An airlock valve carries its gearmotor on a shelf beside the drum. Design the upright part that holds the shelf up and ties it to the valve; 150 a year.

Datum: the drum's axis, x positive away from the drum toward the motor, y up.
- Drum: 252 mm outside radius.
- Shelf underside: y = −115, from the drum out to x = 516. The motor's inner feet are at x = 306.
- Outlet neck: vertical, 131 mm outside radius, centred on x = 0. A 3 mm weld fillet runs round it at the drum.
- Outlet flange: 168 mm radius, back face at y = −321. Its nearest duct bolt is at x = 58, 141 mm from the neck's centre along the drum's axis, with a 20 mm washer.
- The drum ends 138 mm from the neck's centre.

The chain pulls the motor toward the drum with 3.5 kN, along a line 49 mm above the datum at the inner feet and 216 mm from the neck's centre. A stall gives 2.5 times that.

The pull runs lengthwise, so a single flat plate on edge suits it: 5 mm S235, laser cut. Its line lies 93 mm to the plate's side; the shelf, which also reaches the drum, takes that sideways moment.

It stands 120 to 125 mm from the neck's centre. There it still lands on the drum, the neck and the flange, and it clears the duct bolt's washer by 6 mm. The foot stops at x = 111, because the flange's rim is at 112 on the plate's outer face.

The two corners at the neck are snipped, 10 mm along each edge. On the plate's inner face the neck's 3 mm fillet reaches 7 mm along the drum, so with a sharp corner the plate would ride on the weld; the upper snip ends 3 mm beyond it on that face, 1.2 mm from the weld's nearest point, and the lower snip clears the flange's weld.

The lower edge rises at 25.5° toward the shelf's end, where little load is left. At the inner feet the plate is 113 mm deep. There 3.5 kN × 0.22 m = 0.77 kN m on 5 × 113²/6 = 10 600 mm³ gives 73 MPa, plus 6 MPa direct. A stall brings about 200 MPa, still below the 235 MPa yield, without counting the shelf's help against this upright bending.

CAD program (OpenSCAD, mm):

```openscad
// Brace. Here x is negative toward the motor; z = 0 is the face 120 mm from the neck's centre, z = 5 the outer face.

$fn = 360;

PLATE = 6;
BRACKET = 5;
AXIS_Z = 327;
DRUM_R = 247;
DRUM_T = 5;
DRUM_OUT = DRUM_R + DRUM_T;
NECK_R = 127;
NECK_T = 4;
MOTOR_X = -381.3;  // where the chain is taut
MOTOR_H = 105;
SHELF_Y = -MOTOR_H - BRACKET;
SHELF_LEFT = -135;
BRACE_W = 120;
BRACE_TOE = -111;
BRACE_ANGLE = 25.5;
BRACE_SNIP = 10;  // off both corners at the neck, to clear its welds

heel = -sqrt(pow(NECK_R + NECK_T, 2) - pow(BRACE_W, 2));  // where it meets the outlet neck
left = MOTOR_X + SHELF_LEFT;
bottom = PLATE - AXIS_Z;
top = SHELF_Y - BRACKET;
rise = (BRACE_TOE - left) * tan(BRACE_ANGLE);

// the edge along the drum, from the snipped corner at the neck to the top
drum_y = -sqrt(pow(DRUM_OUT, 2) - pow(heel, 2));
drum_start = 180 + acos(-heel / DRUM_OUT) - 2 * asin(BRACE_SNIP / 2 / DRUM_OUT);
drum_end = 180 + asin(-top / DRUM_OUT);
steps = ceil((drum_start - drum_end) * $fn / 360);
drum_edge = [
    for (i = [0:steps])
        let (a = drum_start + (drum_end - drum_start) * i / steps)
        DRUM_OUT * [cos(a), sin(a)]
];

module brace() {
    linear_extrude(BRACKET)
        polygon(concat(
            [
                [heel - BRACE_SNIP, bottom],
                [heel, bottom + BRACE_SNIP],
                [heel, drum_y - BRACE_SNIP]
            ],
            drum_edge,
            [
                [left, top],
                [left, bottom + rise],
                [BRACE_TOE, bottom]
            ]
        ));
}

brace();
```
